The outer bearing of a key-driven pinion needs a bush of its own, because the seat it sits in is split lengthwise between two steel body halves.

Take radii from the chuck's axis, along the pinion. The seat is 34 H6, from a shoulder at 65 out to the rim at 80. The pinion's head, 27.95 across, runs inside from 65 to 78 and must stay free once the halves are screwed together. The bush must not shift or turn in the seat.

Two half rings, 3.1 thick and centred on radius 70, pass through it from opposite sides to lock pinion and bodies. Their straight edges lie 2.6 mm either side of the pinion's axis.

The side load is about 4.7 kN at full key torque, turned slowly by hand in grease. Quantity: 6,000 a year.

A split seat can grip what it holds, so the outside is 34.035 mm: the two halves nip it by up to 0.035 mm and it stays put. The bore is 28 mm, and its 0.05 mm of play over the head absorbs the squeeze. The wall is an even 3 mm, which lets the bore close evenly.

The length is 13 mm, matching the head. Two saw slots 3.2 mm wide pass the half rings with 0.1 mm to spare. They leave two bridges 5 mm wide, just inside the gap between the rings' straight edges, and these hold the piece together as one.

At 4.7 kN the bore sees about 18 MPa over the length the slots leave. It is turned from 16MnCr5 tube, slotted, case hardened against wear from the pinion, and ground inside and out. Chamfered ends ease it into the seat.

The part in build123d (millimetres):

```python
"""Sleeve."""

from build123d import *

EDGE = 0.5  # broken edges
HEAD_D, HEAD_TOP = 28, 78
HEAD_BOTTOM = 65
SEAT_D = 34  # finished with both bodies screwed together
SLEEVE_D = SEAT_D + 0.035  # the two bodies nip it
RING_Z = 70
RING_SLOT_W = 3.2
BRIDGE_W = 5


def turned(outline):
    """A body of revolution about z, from its (r, z) corners."""
    with BuildPart() as body:
        with BuildSketch(Plane.XZ):
            Polygon(*outline, align=None)
        revolve(axis=Axis.Z)
    return body.part


bore, outer = HEAD_D / 2, SLEEVE_D / 2
with BuildPart() as sleeve:
    add(turned([
        (bore, HEAD_BOTTOM), (outer - EDGE, HEAD_BOTTOM), (outer, HEAD_BOTTOM + EDGE), (outer, HEAD_TOP - EDGE),
        (outer - EDGE, HEAD_TOP), (bore + EDGE, HEAD_TOP), (bore, HEAD_TOP - EDGE)]))
    # The half rings reach the pinion through two slots
    with Locations((0, 0, RING_Z)), PolarLocations((BRIDGE_W + SEAT_D) / 2, 2):
        Box(SEAT_D, 2 * SEAT_D, RING_SLOT_W, mode=Mode.SUBTRACT)

result = sleeve.part
```
